A welded cabinet frame needs a member on each side, at the height of the door's top, to tie the front post to the rear one. The posts are 40 mm square steel tube, and their facing sides stand 512 mm apart. All positions count from the rear post's face. At 181 mm a 40 mm square cross member meets the inner side and brings about 20 N from a cooler. A sheet panel's foot rests on top and is held down at 66 and 246 mm. At 396 mm, halfway up, a switch with an M12 × 1 barrel 50 mm long looks straight outward at the door, and a nut against the rail's inner side locks it. Left and right sides together take 120 a year.

The load is next to nothing. 20 N at 181 mm bends the rail with 2.3 Nm, which is 0.4 MPa in a 40 × 40 × 5 tube. The wall is there for its threads and welds: 5 mm gives an M5 screw six turns, so the panel's foot needs no nuts inside a closed tube.

I saw the rail square from S235 tube, 512 mm long. It matches the posts' width, so the faces run flush, and it welds without preparation. Two M5 holes go into the top wall.

The switch's M12 × 1 thread is in one side wall only, and the hole in the other is a plain 12.5 mm. In a thread through both walls the switch would jam. The walls have 30 mm between them, so a common tap leaves the first before it bites in the second, and the two threads can lie up to half a pitch, 0.5 mm, out of step. Either wall will do for the thread: the thread and the nut on the inner side lock the barrel, and the switch can enter from either side. One piece therefore serves left and right, and one drilling jig is enough.

The model, in CadQuery:

```python
"""Top rail. x runs forward, and the rear post's face lies at x = -376; y and z count from the tube's centre line."""

import cadquery as cq

REAR = -418
FRONT = 178
SKIN = 2
TUBE = 40
TUBE_WALL = 5
TUBE_R = 7
REAR_POST = REAR + SKIN + TUBE / 2
FRONT_POST = FRONT - SKIN - TUBE / 2
VENT_FEET = (-310, -130)
DOOR_SWITCH_X = 20


def box_tube(a, b, w=TUBE, h=TUBE, wall=TUBE_WALL, r=TUBE_R):
    plane = cq.Workplane("YZ", origin=(a, 0, 0))
    outer = plane.rect(w, h).extrude(b - a).edges("|X").fillet(r)
    inner = plane.rect(w - 2 * wall, h - 2 * wall).extrude(b - a).edges("|X").fillet(r - wall)
    return outer.cut(inner)


vent_holes = (
    cq.Workplane("XY", origin=(0, 0, TUBE / 2))
    .pushPoints([(x, 0) for x in VENT_FEET])
    .circle(5 / 2)
    .extrude(-TUBE_WALL)
)

# the door's switch
switch_thread = cq.Workplane("XZ", origin=(DOOR_SWITCH_X, TUBE / 2, 0)).circle(12 / 2).extrude(TUBE_WALL)
# clears its barrel, since two threads would fall out of step
switch_clearance = cq.Workplane("XZ", origin=(DOOR_SWITCH_X, -TUBE / 2, 0)).circle(12.5 / 2).extrude(-TUBE_WALL)

result = (
    box_tube(REAR_POST + TUBE / 2, FRONT_POST - TUBE / 2)
    .cut(vent_holes)
    .cut(switch_thread)
    .cut(switch_clearance)
)
```
